Two battery packs lie either side of a drone's flight controller, and each needs a guide that finds it a place by feel and keeps it off the electronics; that makes 400 guides a year. Measured across the deck from the centre line, the pack's near side is at 30 mm (29 for the fattest sample) and the controller's side at 22, though the controller's tray, 21 mm to each side, floats 8 mm above the deck. The pack is 190 mm long, at most 195, weighs 1.95 kg and rests on a 3 mm pad under two straps. These are 20 mm wide and 1.2 mm thick, and come up through the deck between pack and guide, one 48 mm and the other 52 mm from the pack's middle. The deck has three M3 nuts at 23 mm from the centre line, 78 mm apart. In a sideways landing the pack may slide lengthwise against the guide with 40 N.

Four hundred a year is too few to pay for a mould, and the load is small, so I print it solid in ASA, standing on its foot.

A wall 2 mm thick and 26 mm high stands with its face 28.5 mm from the centre line. That leaves 1.5 mm to a normal pack, 0.5 mm to the fattest one, and 4.5 mm behind to the controller. But the straps need 1.2 mm of that first gap: beside a straight wall a normal pack would keep 0.3 mm, and the fattest would be 0.7 mm short of room. So at 50 mm either side of its middle, over a width of 30 mm and its whole height, foot included, the wall's face steps back 1 mm. The straps lie between 38 and 62 mm from the middle, so they have 3 mm to shift, which is as far as a normal pack can drag them. The wall's back steps as much but over 34 mm, so that it stays 2 mm thick at the steps too. The fattest pack then has 0.3 mm beside its straps, and the controller still 3.5 mm. At each end the wall turns out by 16 mm as a stop. The stops are 196 mm apart, which takes the longest pack with 1 mm to spare. A 40 N push at the middle of a stop bends it to about 20 MPa, which ASA bears, and the layers lie along that bending.

The top 4 mm of the pocket opens at 15 degrees, so a pack lowered by feel finds its way in. The foot is only 2 mm thick, so its inner edge passes under the floating tray. Three screws hold it.

The model, in CadQuery:

```python
"""Pack rail. Stands between a pack and the flight controller. Its ends stop the pack fore and aft, and its bevelled top leads it in.
The wall's face is at y = 0, which is 28.5 from the deck's centre line; +y points to the pack, and z counts from the deck."""

import cadquery as cq

M3_CLEAR = 3.4
PACK_SIZE = (190, 65, 75)
RAIL_T = 2
RAIL_H = 26
RAIL_FOOT = 7
RAIL_STOP = 16
RAIL_PLAY = 3
RAIL_LEAD_IN = 4
RAIL_PITCH = 78
RAIL_STEP = (30, 1)  # width and depth of a step in the wall, which lets a strap by
RAIL_STEPS = [(-50, 0), (50, 0)]
RAIL_HOLES = [(k * RAIL_PITCH, -RAIL_T - RAIL_FOOT / 2) for k in (-1, 0, 1)]

bay = PACK_SIZE[0] + 2 * RAIL_PLAY
pocket = cq.Sketch().push([(0, RAIL_STOP)]).rect(bay, 2 * RAIL_STOP).reset().vertices().fillet(1)
steps = cq.Sketch().push(RAIL_STEPS).rect(RAIL_STEP[0], 2 * RAIL_STEP[1]).reset().vertices().fillet(0.5)
lead_in = cq.Workplane("XY", origin=(0, 0, RAIL_H - RAIL_LEAD_IN))

backs = (
    cq.Workplane("XY")
    .pushPoints(RAIL_STEPS)
    .rect(RAIL_STEP[0] + 2 * RAIL_T, 2 * (RAIL_T + RAIL_STEP[1]))  # keeps the wall's thickness behind a step
    .extrude(RAIL_H)
)
foot = (
    cq.Workplane("XY")
    .center(0, -(RAIL_T + RAIL_FOOT) / 2)
    .rect(2 * (RAIL_PITCH + RAIL_FOOT), RAIL_T + RAIL_FOOT)
    .extrude(RAIL_T)
    .edges("|Z")
    .fillet(RAIL_T)
)
rail = (
    cq.Workplane("XY")
    .center(0, (RAIL_STOP - RAIL_T) / 2)
    .rect(bay + 2 * RAIL_T, RAIL_T + RAIL_STOP)
    .extrude(RAIL_H)
    .edges("|Z")
    .fillet(0.8)
    .union(backs)
    .cut(cq.Workplane("XY").placeSketch(pocket).extrude(RAIL_H))
    .cut(lead_in.placeSketch(pocket).extrude(RAIL_LEAD_IN, taper=-15))
    .union(foot)
    # the steps run down through the foot, and are bevelled like the pocket
    .cut(cq.Workplane("XY").placeSketch(steps).extrude(RAIL_H))
    .cut(lead_in.placeSketch(steps).extrude(RAIL_LEAD_IN, taper=-15))
    .cut(cq.Workplane("XY").pushPoints(RAIL_HOLES).circle(M3_CLEAR / 2).extrude(RAIL_T))
)

result = rail
```
